The rear bearing of a servo motor has to be locked in its bracket, because an encoder disc beside it runs only 0.25 mm from its sensor. This part holds the bearing's outer ring against a forward pull of 147 N.

Datum: the ring's front face, on the shaft's axis. The ring is 35 mm outside; touch it only outside 29 mm, to keep off the seal. The bracket's face lies 0.08 to 0.30 behind the ring's face. Three M3 screws come through the bracket from the rear, on radius 25 at 90, 210 and 330°. The part must stay in place by itself while they are driven. Two 2 mm dowels stand out of the bracket on radius 20.6, at 30 and 150°, and end 2.5 mm in front of the ring's face.

In front there is 3.5 mm of room to the potted stator, and a rim limits the radius to 34. The shaft, 20 mm thick, turns in the middle. Volume: 30,000 a year.

A flat plate that also serves as the nut suits a progressive die: pierced, tapped and blanked from S355 strip, then zinc plated.

It is 2 mm thick. That gives four turns of M3 thread and leaves 1.5 mm to the stator. The 29 mm bore bears on the outer ring only, and clears the shaft by 4.5.

Three ears of 6 mm radius carry the threads at radius 25, outside the ring. Because the ring stands proud, the screws bend the ears back toward the bracket and the plate acts as a spring. I estimate at least 350 N on the ring at the smallest step, against the 147 N pull; this is to be tested.

The screws are driven from behind, so the plate must neither turn with them nor give way before their threads catch. Plain 2.2 mm holes over the dowels would only keep it from turning: a screw could push the loose plate 2.5 mm forward, off the dowels. The two lobes therefore have slots whose flats grip the dowels. They lie along the line between the dowels, and their length of 2.2 mm leaves play for the dowels' spacing. The die shaves them after piercing, to a width of 1.92 ± 0.015 mm when plated; on dowels of 1.975 to 2.00 they are tight by 0.04 to 0.095.

At the least, each flat bears on 0.4 x 1.8 mm. At the strip's yield of 355 N/mm² and a friction of 0.15, I estimate that two flats hold a dowel with 77 N. A driver that leans on a screw with 20 N asks most at the ears at 210 and 330°, where the ring's edge acts as a fulcrum: the nearer dowel must hold 2.8 times as much, 56 N. So the plate stays in place by itself. Pressing it home against the ring takes up to about 500 N, with the dowels backed from behind so that they don't slide in the bracket. The grip may keep some of the screws' pull off the ring, but it also resists a forward pull; the test of the 350 N is to be made with the plate on its dowels. The inner corners between ears, lobes and disc are rounded to 2 mm.

The model, in build123d:

```python
"""Bearing retainer. Locks the rear bearing's outer ring; it is pressed over the two dowels, and is tapped for screws from the rear.

z runs to the rear from the plate's front face; the ring's front face, the brief's datum, lies at z = 2.
"""

import math
from build123d import *

CLEAR = {2: 2.2, 3: 3.4, 4: 4.5}  # clearance holes by thread
POST_CIRCLE = 50
POST_START = 30
POST_M = 3
LOCATOR_R = 20.6
LOCATOR_D = 2
LOCATOR_GRIP = 0.08  # by which the slots are narrower than the dowels, after plating
RETAINER_T, RETAINER_D, RETAINER_BORE, RETAINER_EAR_R, RETAINER_LOBE_R = 2, 41, 29, 6, 4.2


def polar(r, degrees):
    return r * math.cos(math.radians(degrees)), r * math.sin(math.radians(degrees))


POST_ANGLES = [POST_START + 120 * k for k in range(3)]
RETAINER_ANGLES = [angle + 60 for angle in POST_ANGLES]
RETAINER_SCREWS = [polar(POST_CIRCLE / 2, angle) for angle in RETAINER_ANGLES]
LOCATORS = [polar(LOCATOR_R, angle) for angle in POST_ANGLES[:2]]


def sharp_corners(sketch):
    """The vertices at which an outline has a kink."""
    kinks = []
    for vertex in sketch.vertices():
        ways = [edge.tangent_at(end) for edge in sketch.edges() for end in (0, 1) if (edge @ end - Vector(vertex)).length < 1e-4]
        if ways[0].cross(ways[1]).length > 0.01:
            kinks.append(vertex)
    return kinks


with BuildPart() as retainer:
    with BuildSketch() as plate:
        Circle(RETAINER_D / 2)
        with PolarLocations(POST_CIRCLE / 4, len(RETAINER_ANGLES), RETAINER_ANGLES[0]):
            SlotCenterToCenter(POST_CIRCLE / 2, 2 * RETAINER_EAR_R)
        with Locations(*LOCATORS):
            Circle(RETAINER_LOBE_R)
        fillet(sharp_corners(plate), RETAINER_T)
        Circle(RETAINER_BORE / 2, mode=Mode.SUBTRACT)
        with Locations(*RETAINER_SCREWS):
            Circle(POST_M / 2, mode=Mode.SUBTRACT)
        with Locations(*LOCATORS):  # the flats grip the dowels; the length leaves play for their spacing
            SlotOverall(CLEAR[LOCATOR_D], LOCATOR_D - LOCATOR_GRIP, mode=Mode.SUBTRACT)
    extrude(amount=RETAINER_T)

result = retainer.part
```
